- One of two plates between which a gripper's fingers turn.
- Datum: gripper axis x = 0, y = 0 at the wrist axis and negative toward the fingers; inner face z = 0, with the gripper's mid-plane 10.3 mm inside it.
- Motor mount: face at y = -156, M3 screws at x = ±22, z = 3.5.
- Crank pins Ø5 at (±30, -181); the cranks' sides run 3.3 mm from the inner face.
- Inner links, 3 thick with R4.5 eyes, swing in that space on pressed Ø3 pins at (±13, -187). They must not open past 29° below the X axis, or the finger folds over.
- Hardened Ø4 pin at (±17.6, -177.2), 4.7 mm into the plate: stops the open cranks, 154 N here.
- Worm bridge on the inner face: countersunk M2.5 at (0, -191.3).
- Covers leave 7.3 mm for the plate.
- Two a year.

Pins, screws and stops all locate from this plate, so it is one milled piece of 6061, worked from both sides, with the edge threads made in a jig. It is 7 mm thick, which leaves 2 mm each side of the M3 threads in its edge and fits under the covers.

Round each crank pin a 3.2 mm boss fills the space to the crank, leaving 0.1, so it guides the crank sideways. The boss runs out into a lobe with a 5 mm flat, 9.1 mm from the pin. The inner link lands on it at 29°, before the finger can fold over. The stop costs no extra piece.

The Ø4 pin's holes are reamed to 3.98, since the plates alone hold it; 154 N over 4 x 4.7 mm is 8 MPa. The outline tapers toward the throat to leave room for work. The plate is anodised black.

The model, in build123d:

```python
"""Palm plate. z = 0 is its inner face. Two bosses guide the cranks, and the flat of each is an inner link's stop, so that no finger folds over its dead centre."""

from math import acos, asin, atan2, cos, degrees, hypot, radians, sin
from build123d import *

def polar(radius, angle, centre=(0, 0)):
    return (centre[0] + radius * cos(radians(angle)), centre[1] + radius * sin(radians(angle)))


def mirrored(point):
    return [point, (-point[0], point[1])]


def corners(x, y, centre=(0, 0)):
    return [(centre[0] + i * x, centre[1] + j * y) for i in (1, -1) for j in (1, -1)]


def turned_by(point, angle, centre=(0, 0)):
    """A point given from that centre, in axes turned by the angle."""
    return polar(hypot(*point), degrees(atan2(point[1], point[0])) + angle, centre)


DRIVEN = 0.02  # by which a through hole is reamed under the stop pin that it alone holds
PITCH = {2: 0.4, 2.5: 0.45, 3: 0.5, 4: 0.7, 5: 0.8, 6: 1, 8: 1.25}
CLEAR = {2: 2.4, 2.5: 2.9, 3: 3.4, 4: 4.5, 5: 5.5, 6: 6.6}
SUNK_HEAD = 2.24  # ISO 10642, times the thread
MOUNT_BOTTOM = 156
THROAT = 195
MODULE = 0.8
WHEEL_TEETH = 55
WORM_PITCH_DIAMETER = 16
GRIP_STOP_RADIUS = 13
GRIP_STOP_ANGLE = 163
GRIP_STOP_PIN = 4
CRANK_AT = ((MODULE * WHEEL_TEETH + WORM_PITCH_DIAMETER) / 2, -181)
GRIP_STOP = polar(GRIP_STOP_RADIUS, GRIP_STOP_ANGLE, CRANK_AT)
CRANK_LENGTH, OUTER_LENGTH = 33, 33
HEEL = (17, 6)  # from the inner link's pin to the outer link's
INNER_AT = (CRANK_AT[0] - HEEL[0], CRANK_AT[1] - HEEL[1])
INNER_LENGTH, INNER_ENDS = hypot(CRANK_LENGTH, OUTER_LENGTH), (4.5, 4)
FINGER_WIDTH = 14
INNER_THICKNESS = 3
FINGER_PLAY = 0.1
INNER_STOP = -29  # a lobe on each palm plate stops the inner link at this angle, 11 degrees short of its dead centre with the heel
PALM_INSIDE, PALM_PLATE = FINGER_WIDTH / 2 + INNER_THICKNESS + 3 * FINGER_PLAY, 7
PALM_SCREWS, BRIDGE_SCREW = corners(22, PALM_INSIDE + PALM_PLATE / 2), (0, -191.3)
FROM_BASE = (Align.CENTER, Align.CENTER, Align.MIN)


def bore(points, diameter, mouth, end, lead=0.0, on=Plane.XY):
    """Holes along the plane's normal from one level to another, with a chamfer at the mouth."""
    with Locations(*[on.location * Pos(x, y, mouth) * Rot(0 if end > mouth else 180, 0, 0) for x, y in points]):
        Cylinder(diameter / 2, abs(end - mouth), align=FROM_BASE, mode=Mode.SUBTRACT)
        if lead:
            Cone(diameter / 2 + lead, diameter / 2, lead, align=FROM_BASE, mode=Mode.SUBTRACT)


def tapped(points, thread, mouth, end, on=Plane.XY):
    """Blind threads, with the tap drill three pitches deeper."""
    bore(points, thread, mouth, end, on=on)
    bore(points, thread - PITCH[thread], mouth, end + 3 * PITCH[thread] * (1 if end > mouth else -1), on=on)


def countersunk(points, thread, mouth, end, on=Plane.XY):
    bore(points, CLEAR[thread], mouth, end, (SUNK_HEAD * thread - CLEAR[thread]) / 2, on)


def arch(radius, foot, half_foot):
    """A round head about the origin whose flanks run to a straight foot at x = foot."""
    way = 1 if foot > 0 else -1
    touch = polar(radius, degrees(atan2(half_foot, abs(foot)) + acos(radius / hypot(foot, half_foot))))
    with BuildSketch() as sketch:
        with BuildLine():
            ThreePointArc((way * touch[0], touch[1]), (-way * radius, 0), (way * touch[0], -touch[1]))
            Polyline((way * touch[0], -touch[1]), (foot, -half_foot), (foot, half_foot), (way * touch[0], touch[1]))
        make_face()
    return sketch.sketch


def palm_outline(grow=0.0):
    side = [(28 + grow, -MOUNT_BOTTOM), (28 + grow, -169), (CRANK_AT[0] + 7 + grow, -176 + grow), (CRANK_AT[0] + 7 + grow, -187 - grow), (12, -THROAT - grow)]
    with BuildSketch() as sketch:
        with BuildLine():
            FilletPolyline(*side, *[(-x, y) for x, y in side[::-1]], radius=6)
            Line(*mirrored(side[0]))
        make_face()
    return sketch.sketch


boss = PALM_INSIDE - FINGER_WIDTH / 2 - FINGER_PLAY
along, across = turned_by(HEEL, -INNER_STOP)  # the crank's axis, from the stopped link
taper = asin((INNER_ENDS[0] - INNER_ENDS[1]) / INNER_LENGTH)
flat = along * sin(taper) + across * cos(taper) - INNER_ENDS[0]
lobe = Pos(*CRANK_AT) * Rot(0, 0, INNER_STOP - 90 - degrees(taper)) * arch(5, flat, 2.5)
with BuildPart() as part:
    extrude(palm_outline(), amount=PALM_PLATE, dir=(0, 0, 1))
    with BuildSketch():
        add(lobe)
        mirror(about=Plane.YZ)
        add(palm_outline(), mode=Mode.INTERSECT)
    extrude(amount=boss, dir=(0, 0, -1))
    bore(mirrored(CRANK_AT), 5, -boss, PALM_PLATE)
    bore(mirrored(INNER_AT), 3, 0, PALM_PLATE)
    bore(mirrored(GRIP_STOP), GRIP_STOP_PIN - DRIVEN, 0, PALM_PLATE)
    countersunk([BRIDGE_SCREW], 2.5, PALM_PLATE, 0)
    tapped([(x, PALM_PLATE / 2) for x, y in PALM_SCREWS if y > 0], 3, MOUNT_BOTTOM, MOUNT_BOTTOM + 9, on=Plane.XZ)

result = part.part
```
